This wall closes the front of a robot's equipment box and carries its suspension's balance bar. Heights are above ground, y from the middle, depths behind the wall's outer face. The box floor is at 441.5, the deck's underside at 558.1, the side walls at y ±188.5. M4 screws enter at depth 10: through the sides at heights 462 and 536, the floor at y ±75, the deck at y ±75 and ±97. The bar's pivot has four M4 on a 25 mm square at height 495 and brings 200 N up or down at depth 18. Struts 18 mm wide rise at y ±132, their axes at depths 13 to 18. The wall also holds the nose cover (M4, y ±32, height 470), two 40 mm fans (y ±75, height 472, two M3 on a 32 mm square's diagonal) and M8 lamps (y ±162, height 511). A USB plug passes at y 0, height 541, through a slot of 18 x 9 that a split grommet closes; leads drop at y 18, depth 12. Yearly: 50.

Most of this wall is holes and screws at right angles to each other, which suits a laser-cut pan. I use 1.52 mm aluminium 5052-H32 with flanges 18 mm deep on all four sides. Clinched nuts in the flanges take the screws from sides, floor and deck.

The bar's 200 N acts 18 mm behind the face, so it bends the wall with 3.6 Nm. Two pairs of screws 25 mm apart carry that with 72 N each, and the flanges stiffen the sheet's edges.

The floor flange stops at y = ±106, since the struts rise at ±132 where a full flange would lie; the deck flange is equally long. The side flanges stop 5 mm short of floor and deck, which keeps the corners open for bending.

Five slots, 3 mm high, serve each fan. A slot of 18 x 9 mm passes the plug, and a 24 mm notch in the top flange lets the leads come down from the deck.

The model, in CadQuery:

```python
"""Front panel. Its outer face lies at x = -245, and depth runs from there toward +x; z is the height above ground."""

import cadquery as cq

NOSE_POSTS = [(32, 470), (38, 424)]  # y, z of the nose cover's screws; only the first pair enters this wall
BAR_Z = 495
BAR_PIVOT_SQUARE = 25
THIN = 1.52
THICK = 1.9
FLANGE = 18
FLANGE_HOLE = 10
DECK_Z = 560
UPPER_Z = 440
UPPER_X = (-245, 215)
UPPER_Y = 190
UPPER_TOP = DECK_Z - THICK
LOAD_STOP_Y = 86
LOAD_STOP_SCREW = 11
END_X = (UPPER_X[0] + FLANGE_HOLE, UPPER_X[1] - FLANGE_HOLE)
END_Y, END_FLANGE, PANEL_Z = (-75, 75), 106, (462, 536)
FAN_AT = (75, 472)
FAN_SQUARE = 32
LAMP_AT = (162, 511)
EYE_WAY = (0, 541)
POD_WAY = (-233, 18)
PLUG_WAY = (18, 9)  # a slot that passes a USB plug, closed by a split grommet
CLEAR = {2: 2.4, 2.5: 2.9, 3: 3.4, 4: 4.5, 5: 5.5, 6: 6.6}
CLINCH = {3: (4.2, 6.3, 1.5), 4: (5.4, 7.9, 2), 5: (6.4, 8.7, 2)}  # hole, body, height


def block(x, y, z):
    """A box between two limits on each axis."""
    size = [abs(b - a) for a, b in (x, y, z)]
    return cq.Workplane("XY").box(*size, centered=False).translate((min(x), min(y), min(z)))


def both(points):
    """The points and their mirror images in the first coordinate."""
    return [(-y, z) for y, z in points] + points


LOAD_STOP_SCREWS = [(END_X[0], side * LOAD_STOP_Y + way * LOAD_STOP_SCREW) for side in (-1, 1) for way in (-1, 1)]

x, wide = UPPER_X[0], UPPER_Y - THIN
low, lip = UPPER_Z + THIN, UPPER_X[0] + FLANGE

# The pan: a wall with bent side flanges, and shorter flanges below and above
height = (low + 2 * THIN + 2, UPPER_TOP - 2 * THIN - 2)
sides = (
    block((x, lip), (-wide, wide), height)
    .edges("|Z and <X").fillet(2 * THIN)
    .cut(block((x + THIN, lip), (-wide + THIN, wide - THIN), height).edges("|Z and <X").fillet(THIN))
)
width = (-END_FLANGE, END_FLANGE)
ends = (
    block((x, lip), width, (low, UPPER_TOP))
    .edges("|Y and <X").fillet(2 * THIN)
    .cut(block((x + THIN, lip), width, (low + THIN, UPPER_TOP - THIN)).edges("|Y and <X").fillet(THIN))
)
panel = sides.union(ends)

# Flange holes
hole = CLINCH[4][0]
panel = (
    panel
    .cut(cq.Workplane("XZ").pushPoints([(END_X[0], z) for z in PANEL_Z]).circle(hole / 2).extrude(UPPER_Y, both=True))
    .cut(cq.Workplane("XY", origin=(0, 0, low - 1)).pushPoints([(END_X[0], y) for y in END_Y]).circle(hole / 2).extrude(THIN + 2))
    .cut(cq.Workplane("XY", origin=(0, 0, UPPER_TOP - THIN - 1)).pushPoints(LOAD_STOP_SCREWS).circle(hole / 2).extrude(THIN + 2))
)

# Wall holes: bar pivot, nose cover, fans and lamps
wall = cq.Workplane("YZ", origin=(x - 1, 0, 0))
through = 3
fans = both([FAN_AT])
fan_screws = [(y + s * FAN_SQUARE / 2, z + s * FAN_SQUARE / 2) for y, z in fans for s in (-1, 1)]
bar_screws = [(u * BAR_PIVOT_SQUARE / 2, BAR_Z + v * BAR_PIVOT_SQUARE / 2) for u in (-1, 1) for v in (-1, 1)]
for points, d in (
    (bar_screws, CLEAR[4]),
    (both(NOSE_POSTS[:1]), CLINCH[4][0]),
    (fan_screws, CLINCH[3][0]),
    (both([LAMP_AT]), 8.2),
):
    panel = panel.cut(wall.pushPoints(points).circle(d / 2).extrude(through))

# A slot along y for a lead with its plug
panel = panel.cut(wall.pushPoints([EYE_WAY]).slot2D(*PLUG_WAY).extrude(through))

# Five slots at each fan
for length, rows in ((30, (-1, 0, 1)), (30 - 8, (-2, 2))):
    slots = [(y, z + 6 * k) for y, z in fans for k in rows]
    panel = panel.cut(wall.pushPoints(slots).slot2D(length, 3).extrude(through))

# Notch in the upper flange
panel = panel.cut(block((x + 6.5, -200), (POD_WAY[1] - 12, POD_WAY[1] + 12), (UPPER_TOP - 3, DECK_Z)))

result = panel
```
